We need the part that ties both sides of a lift-up squat rack to a timber wall. There are two a rack, 6,000 a year.

Measure from the wall face, the rack's middle and the pivot axis.

- An M16 pivot bolt each side, on one horizontal axis 40 mm from the wall. The arm's pivot parts bear on faces 660.7 mm either side of the middle, from the inside.
- An M8 gas spring stud each side, on the outside, 24 mm further from the wall than the pivot and 53 mm below it. It pushes 740 N toward the wall and 19° down.
- Studs at 406.4 or 609.6 mm centres, 3/8 inch lag screws, 25.4 mm washers.
- Folded, the uprights' backs stand 25 mm from the wall, 533 to 610 mm from the middle. Their 25 mm rubber buffers land 572 to 592 mm out, about 20 mm above the axis.

Racking the barbell pulls a pivot with up to 500 N. Damp garage.

One piece across both sides sets the two pivots in line and reaches several studs. I cut it from 6 mm S235 plate by laser, bend an ear forward at each end and powder coat it. The web is 60 mm high, so all but the top 5 mm of a buffer lands on it, and it takes only 6 of the 25 mm behind the uprights.

Each ear is rounded at 30 mm about the pivot and runs down into a lobe for the spring stud, with an 8.5 mm hole. A 500 N pull at the ear bends the web most at the outer slot, where 49 mm of its height remains. With the screw at the slot's inner end that is 500 × 63 / 294 = 107 N/mm².

Five slots, 28 × 11 mm, lie at the middle and at 203.2 and 609.6 mm either side. Four suit 406.4 mm studs; the outer pair and the middle suit 609.6 mm. Each lets its screw shift about 9 mm either way to find the stud.

The model, in FreeCAD:

```python
"""Wall bracket."""

from math import acos, atan2, cos, hypot, pi, sin
import FreeCAD as App
import Part
from FreeCAD import Vector

INCH = 25.4
TUBE = 3 * INCH
CENTRES = 45 * INCH
BOLT_HOLE = 17
PLATE, BEND_R, STRAP_W = 6, 8, 60
CRANK = 1.5 * INCH
WASHER_T = 3
BUSH_FLANGE = 1.6
PLAY = 0.8
THRUST_T = 1.5
JOURNAL = BUSH_FLANGE + PLATE + THRUST_T + PLAY
STAND_OFF = 40
ANCHOR, LOBE_R = (24, -53), 11
STUD_PITCH, WALL_SLOT = 16 * INCH, (28, 11)  # wall studs at 16 inch centres; the middle slot is for 24 inch
LAG_X = [k * STUD_PITCH for k in (-1.5, -0.5, 0.5, 1.5)]
STUD_HOLE = 8.5
X_OUT = (CENTRES + TUBE) / 2
X_HEAD = X_OUT + WASHER_T + JOURNAL  # outer end of an upright's spacer
X_ARM = X_HEAD - THRUST_T - PLAY / 2 + CRANK  # outer face of the arm
X_EAR = X_ARM + PLAY / 2 + BUSH_FLANGE + PLATE  # outer face of the ear


def rounded_block(half_width, depth, radius):
    """A block as wide as the strap, with its two upright edges nearest the wall rounded."""
    block = Part.makeBox(2 * half_width, depth, STRAP_W, Vector(-half_width, -STAND_OFF, -STRAP_W / 2))
    edges = [
        e for e in block.Edges
        if e.BoundBox.ZLength > STRAP_W / 2 and e.BoundBox.YMin > depth - STAND_OFF - 0.01
    ]
    return block.makeFillet(radius, edges)


def bent_plate():
    """A bent plate, open away from the wall."""
    outside = rounded_block(X_EAR, STAND_OFF, BEND_R + PLATE)
    inside = rounded_block(X_EAR - PLATE, STAND_OFF - PLATE, BEND_R)
    return outside.cut(inside)


def ear(x):
    """A bracket's ear, from x across the rack. Its outline is a round end about the pivot that runs out into the spring's lobe; the outline's axes point toward the wall and up."""
    lobe = (-ANCHOR[0], ANCHOR[1])
    direction = atan2(lobe[1], lobe[0])
    spread = acos((STRAP_W / 2 - LOBE_R) / hypot(*lobe))
    front, back = direction - spread, direction + spread

    def on_end(angle):
        return Vector(0, STRAP_W / 2 * cos(angle), STRAP_W / 2 * sin(angle))

    def on_lobe(angle):
        return Vector(0, lobe[0] + LOBE_R * cos(angle), lobe[1] + LOBE_R * sin(angle))

    top = Vector(0, 0, STRAP_W / 2)
    pivot = Vector(0, 0, 0)
    outline = Part.Wire([
        Part.Arc(top, on_end(3 * pi / 4), on_end(front)).toShape(),
        Part.LineSegment(on_end(front), on_lobe(front)).toShape(),
        Part.Arc(on_lobe(front), on_lobe(direction), on_lobe(back)).toShape(),
        Part.LineSegment(on_lobe(back), on_end(back)).toShape(),
        Part.LineSegment(on_end(back), pivot).toShape(),
        Part.LineSegment(pivot, top).toShape(),
    ])
    plate = Part.Face(outline).extrude(Vector(PLATE, 0, 0))
    stud_hole = Part.makeCylinder(STUD_HOLE / 2, PLATE, Vector(0, *lobe), Vector(1, 0, 0))
    return plate.cut(stud_hole).translated(Vector(x, -STAND_OFF, 0))


def wall_slot(x):
    """A slot through the plate at the wall, centred on x."""
    length, width = WALL_SLOT
    r = width / 2
    s = (length - width) / 2
    outline = Part.Wire([
        Part.LineSegment(Vector(x - s, 0, -r), Vector(x + s, 0, -r)).toShape(),
        Part.Arc(Vector(x + s, 0, -r), Vector(x + s + r, 0, 0), Vector(x + s, 0, r)).toShape(),
        Part.LineSegment(Vector(x + s, 0, r), Vector(x - s, 0, r)).toShape(),
        Part.Arc(Vector(x - s, 0, r), Vector(x - s - r, 0, 0), Vector(x - s, 0, -r)).toShape(),
    ])
    return Part.Face(outline).extrude(Vector(0, -PLATE, 0))


bracket = bent_plate().multiFuse([ear(x) for x in (-X_EAR, X_EAR - PLATE)]).removeSplitter()

pivot_holes = Part.makeCylinder(
    BOLT_HOLE / 2, 2 * X_EAR, Vector(-X_EAR, -STAND_OFF, 0), Vector(1, 0, 0)
)
wall_slots = [wall_slot(x) for x in (0, *LAG_X)]

result = bracket.cut([pivot_holes] + wall_slots)
Part.show(result)
```
